Each end of a mowing robot's drive box is shut by a plastic cover, and the joint must keep wet clippings out and grease in. The box's end is 102 mm long and 90 mm high, with 15 mm chamfers at its corners, 6 mm radii, and ends that lean in by 0.6 degrees above and below mid-height; its wall is 2.6 mm thick. The cover has a rebate with walls only at the four chamfers, 0.3 mm outside this outline; along the straight sides it is open, as the cover ends flush with the box. Four lugs outside the chamfers meet first, leaving a gap of 1.3 mm. Screws stand only at these lugs, 93 and 81 mm apart. Yearly need: 60,000.

Four corner screws can't press a hard seal evenly along 93 mm of thin cover. A closed-cell sponge needs little force, so the flanges stay flat. The sheet is NBR/PVC sponge, which bears both grease and weather. EPDM sponge is just as soft and stands up to weather, but it swells and softens in grease based on mineral oil, and this joint has to keep grease in.

The sheet is 2 mm thick and fills the 1.3 mm gap at 35% squeeze. The lugs set that gap, not the fitter's torque.

The outer edge follows the box's own outline, which leaves 0.3 mm to the rebate's walls at the chamfers. These hold the ring by its corners only, so the fitter must see that its straight sides lie flush before the cover closes. The band is 3 mm wide: it covers the whole 2.6 mm wall and overhangs 0.4 mm inward, so a slight shift doesn't uncover the joint. Because the screws lie outside the chamfers, the ring needs no holes. A steel-rule die cuts it endless from sheet.

The model, in build123d:

```python
"""Gearbox gasket. Lies in the cover's rebate; the four lugs meet and limit its squeeze."""

import math
from build123d import *

def tan(degrees):
    return math.tan(math.radians(degrees))


DRAFT = 0.6
SPONGE_T = 2  # closed-cell NBR/PVC sponge: EPDM would swell in the grease
DRIVE_BOX = (-36, 66, 45)
DRIVE_CHAMFER = 15
GASKET_W = 3
GASKET_T = SPONGE_T
CUT = Mode.SUBTRACT


def outline(corners, z=0, inset=0):
    """A closed wire at height z through corners (x, y, radius); inset moves its sides inward, all alike or each by its own."""
    n = len(corners)
    insets = inset if isinstance(inset, list) else [inset] * n
    points = [Vector(c[0], c[1], z) for c in corners]
    sense = math.copysign(1, sum(points[k - 1].cross(points[k]).Z for k in range(n)))
    ways = [(points[(k + 1) % n] - points[k]).normalized() for k in range(n)]
    turns = [math.atan2(ways[k - 1].cross(ways[k]).Z, ways[k - 1].dot(ways[k])) for k in range(n)]
    slant = [math.tan(abs(t) / 2) for t in turns]

    def fitted(at, radii):
        """Radii that leave a little of each side straight."""
        need = [r * s for r, s in zip(radii, slant)]
        room = [(at[(k + 1) % n] - at[k]).length * 0.96 for k in range(n)]
        share = lambda k, other, side: max(room[side] / 2, room[side] - need[other])
        return [min(need[k], share(k, k - 1, k - 1), share(k, (k + 1) % n, k)) / slant[k] for k in range(n)]

    radii = fitted(points, [c[2] if len(c) > 2 else 0 for c in corners])
    points = [p + (ways[k - 1] * insets[k] - ways[k] * insets[k - 1]) * (-sense / math.sin(turns[k])) for k, p in enumerate(points)]
    radii = [r and max(r - math.copysign(1, t * sense) * (insets[k - 1] + insets[k]) / 2, 0.3) for k, (r, t) in enumerate(zip(radii, turns))]
    if len(set(insets)) > 1:
        radii = fitted(points, radii)
    edges = []
    for k in range(n):
        j = (k + 1) % n
        start, end = points[k] + ways[k] * radii[k] * slant[k], points[j] - ways[k] * radii[j] * slant[j]
        edges.append(Edge.make_line(start, end))
        if radii[j]:
            edges.append(Edge.make_tangent_arc(end, ways[k], points[j] + ways[j] * radii[j] * slant[j]))
    return Wire(edges)


def prism(corners, z0, z1, draft=0, inset=0, base=None, on=Plane.XY):
    """A solid from z0 to z1 that has its outline at z0 (or at base) and narrows toward z1 by draft degrees, one angle or one for each side."""
    base = z0 if base is None else base
    drafts = draft if isinstance(draft, list) else [draft] * len(corners)
    rings = [outline(corners, z, [inset + (z - base) * math.copysign(1, z1 - z0) * tan(d) for d in drafts]) for z in (z0, z1)]
    solid = Solid.make_loft(rings, ruled=True) if any(drafts) else Solid.extrude(Face(rings[0]), (0, 0, z1 - z0))
    return solid.moved(on.location)


def drive_section(chamfer, r):
    """The drive box from the side; its front and rear lean in from the middle by their draft."""
    rear, front, half = DRIVE_BOX
    lean = half * tan(DRAFT)
    corner = lambda x, y, order: [(x, y, r)] if not chamfer else [(x, y - math.copysign(chamfer, y), r), (x - math.copysign(chamfer, x), y, r)][::order]
    return [(front, 0, 0), *corner(front - lean, half, 1), *corner(rear + lean, half, -1), (rear, 0, 0), *corner(rear + lean, -half, 1), *corner(front - lean, -half, -1)]


section = drive_section(DRIVE_CHAMFER, 6)
with BuildPart() as gasket:
    add(prism(section, 0, GASKET_T))
    add(prism(section, 0, GASKET_T, 0, GASKET_W), mode=CUT)

result = gasket.part
```
